We need the sheet for the wound iron of a three-phase stepper motor. All positions are from the rotor axis.

- The rotor is 31.0 mm across with 50 teeth, and runs with a 0.05 mm radial gap.
- Each phase has two opposite coils in series, 22 turns a coil of wire 0.96 mm thick over its enamel, laid by a needle from the bore over a plastic liner about 1 mm thick.
- Four M3 clamping screws pass at (-15, 24.7), (-24.7, -15), (15, -24.7) and (24.7, 15).
- M5 mounting screws, heads 8.5 mm across, stand at (±23.6, ±23.6) and must stay clear.
- The outside must lie within a 57.2 mm square.

The finished iron is 35.5 mm long and must be handled as one piece. Flux alternates at 500 Hz at full torque. Quantity: 1,400,000 sheets a year, 70 a motor plus one separate end sheet.

Seventy-one sheets in 35.5 mm makes each 0.5 mm, in M400-50A. At 1.4 million a year they come from a progressive die. Four half-sheared pegs, 1.6 mm across and 0.25 mm high, clinch each sheet to the next.

Two coils a phase means six poles. They stand 60° apart, which is 8⅓ rotor pitches, so neighbours are a third of a pitch out of step and opposite poles agree. Each has eight teeth at 7.05° instead of the rotor's 7.2°, so they do not all line up at once and the motor cogs less.

Poles are 8 mm wide. The yoke behind the slots is 3.7 mm at its narrowest, close to the half pole width whose flux it carries. Slot mouths of 2.1 mm let the needle through.

The bore is 31.1 mm. Outside, the sheet is 56.6 mm across, with 5 mm radius reliefs centred on the mounting screws.

CAD program (CadQuery, mm):

```python
"""Stator lamination."""

import math
import cadquery as cq

TIE_NEAR, TIE_FAR, LOBE_R, RELIEF_R = 15.0, 24.7, 3.6, 5.0
TIES = [(-TIE_NEAR, TIE_FAR), (-TIE_FAR, -TIE_NEAR), (TIE_NEAR, -TIE_FAR), (TIE_FAR, TIE_NEAR)]
TIE_HOLE = 3.3
SHEET_T, PEG_D, PEG_H = 0.5, 1.6, 0.25
STATOR_PEG_R = 26.4
ROTOR_D, AIR_GAP = 31.0, 0.05
BORE_D = ROTOR_D + 2 * AIR_GAP
POLES, FIRST_POLE, POLE_W, SHOE_R, YOKE_R, SLOT_CORNER, MOUTH_W = 6, 30, 8.0, 17.4, 24.6, 1.4, 2.1
POLE_TEETH, POLE_TOOTH_PITCH, TOOTH_GAP, TOOTH_DEEP = 8, 7.05, 1.15, 0.85
UP = (True, True, False)


def polar(r, degrees):
    return r * math.cos(math.radians(degrees)), r * math.sin(math.radians(degrees))


def motor_body():
    far, near = TIE_FAR + LOBE_R, TIE_NEAR + LOBE_R
    wide = cq.Workplane("XY").box(2 * far, 2 * near, SHEET_T, centered=UP).edges("|Z").fillet(LOBE_R)
    tall = cq.Workplane("XY").box(2 * near, 2 * far, SHEET_T, centered=UP).edges("|Z").fillet(LOBE_R)
    return (
        wide.union(tall)
        .edges("|Z")
        .filter(lambda e: abs(abs(e.Center().x) - abs(e.Center().y)) < 0.01)
        .fillet(RELIEF_R)
    )


def winding_slot():
    """The winding slot on +x, with its mouth to the bore."""
    shoe_a, yoke_a = (180 / POLES - math.degrees(math.asin(POLE_W / 2 / r)) for r in (SHOE_R, YOKE_R))
    slot = (
        cq.Workplane("XY")
        .moveTo(*polar(SHOE_R, -shoe_a))
        .lineTo(*polar(YOKE_R, -yoke_a))
        .threePointArc((YOKE_R, 0), polar(YOKE_R, yoke_a))
        .lineTo(*polar(SHOE_R, shoe_a))
        .threePointArc((SHOE_R, 0), polar(SHOE_R, -shoe_a))
        .close()
        .extrude(SHEET_T)
        .edges("|Z")
        .fillet(SLOT_CORNER)
    )
    mouth = cq.Workplane("XY").center(SHOE_R - 1, 0).rect(4, MOUTH_W).extrude(SHEET_T)
    return slot.union(mouth)


def tooth_gaps():
    """The gaps between the teeth of the first pole."""
    first = FIRST_POLE - (POLE_TEETH / 2 - 1) * POLE_TOOTH_PITCH
    return (
        cq.Workplane("XY")
        .polarArray(BORE_D / 2, first, POLE_TOOTH_PITCH, POLE_TEETH - 1, fill=False)
        .slot2D(2 * TOOTH_DEEP, TOOTH_GAP)
        .extrude(SHEET_T)
    )


STATOR_PEGS = [polar(STATOR_PEG_R, a) for a in (45, 135, 225, 315)]

sheet = motor_body().cut(cq.Workplane("XY").circle(BORE_D / 2).extrude(SHEET_T))

slot, gaps = winding_slot(), tooth_gaps()
for pole in range(POLES):
    angle = pole * 360 / POLES
    sheet = sheet.cut(slot.rotate((0, 0, 0), (0, 0, 1), angle))
    sheet = sheet.cut(gaps.rotate((0, 0, 0), (0, 0, 1), angle))

sheet = sheet.cut(cq.Workplane("XY").pushPoints(TIES).circle(TIE_HOLE / 2).extrude(SHEET_T))

pegs = cq.Workplane("XY").pushPoints(STATOR_PEGS).circle(PEG_D / 2).extrude(PEG_H)
result = sheet.cut(pegs).union(pegs.translate((0, 0, SHEET_T)))
```
